The lower end of a gas flowmeter's probe needs a closed body that carries two sensing pins and keeps gas at 20 bar gauge and -40 to 100 °C out of the wiring; 3,000 are needed a year, and nothing may rust. Measured from its lower face, the pins' 4.96 mm seats pass through from 0 to 2 mm, 4.5 mm to either side of the axis, under 6 mm rims 0.6 mm thick; two guard legs, 5.5 mm wide, bear 9 mm from the axis, 72° to either side of one pin, and end 8 mm up; and a tube collar closes the top at 13 mm, with a 15.4 mm spigot reaching 2 mm down and an outside of 21.5 mm. Silicone 5 mm deep holds the pins' leads inside, and the body must pass a 23.4 mm hole.

This is a cup turned from 316L bar, so its floor and wall are one piece and the only seams that hold pressure are those at the pins and the collar. Its outside is 21.5 mm, flush with the collar and clear of the 23.4 mm hole.

The bore is 15.5 mm. The pins' rims reach 2 × (4.5 + 3) = 15 mm across, and the collar's spigot fits the same bore and locates the seam. Two reamed 5 mm holes hold the pins square.

The floor is 2 mm thick. As a solid disc under 20 bar it sees 0.75 × 2 × (7.75 / 2)² = 23 MPa; even tripled for the two holes, that is well under the 170 MPa yield.

Flats milled 9 mm from the axis seat the guard and leave 1.25 mm of wall, which 20 bar squeezes at 2 × 9 / 1.25 = 14 MPa. They stop 8 mm up, so the top 5 mm stays round for the collar's weld.

The part in build123d (millimetres):

```python
"""Sensor body."""

from build123d import *

BODY_Z = 26
COLLAR_Z = 39
TIP_D, TIP_BORE, TIP_FLOOR, TIP_L = 21.5, 15.5, 2, COLLAR_Z - BODY_Z
TIP_OUTSIDE = [(TIP_D - 0.6, 0), (TIP_D, 0.3), (TIP_D, TIP_L - 0.4), (TIP_D - 0.8, TIP_L)]
PIN_XS = (-4.5, 4.5)
PIN_HOLE = 5
GUARD_T = 2
GUARD_H = 34
GUARD_SEAT = 9
LEG_ANGLE = 72


def turned(profile):
    """The solid of a closed (diameter, height) profile."""
    with BuildPart() as solid:
        with BuildSketch(Plane.XZ):
            with BuildLine():
                Polyline([(d / 2, z) for d, z in profile], close=True)
            make_face()
        revolve(axis=Axis.Z)
    return solid.part


with BuildPart() as body:
    add(turned([(0, 0), *TIP_OUTSIDE, (TIP_BORE, TIP_L), (TIP_BORE, TIP_FLOOR), (0, TIP_FLOOR)]))
    with BuildSketch():  # holes for the pins, and flats for the guard's legs
        with Locations([(x, 0) for x in PIN_XS]):
            Circle(PIN_HOLE / 2)
        with PolarLocations(GUARD_SEAT, 2, -LEG_ANGLE, 2 * LEG_ANGLE, endpoint=True):
            Rectangle(GUARD_T, TIP_D, align=(Align.MIN, Align.CENTER))
    extrude(amount=GUARD_H - BODY_Z, mode=Mode.SUBTRACT)

result = body.part
```
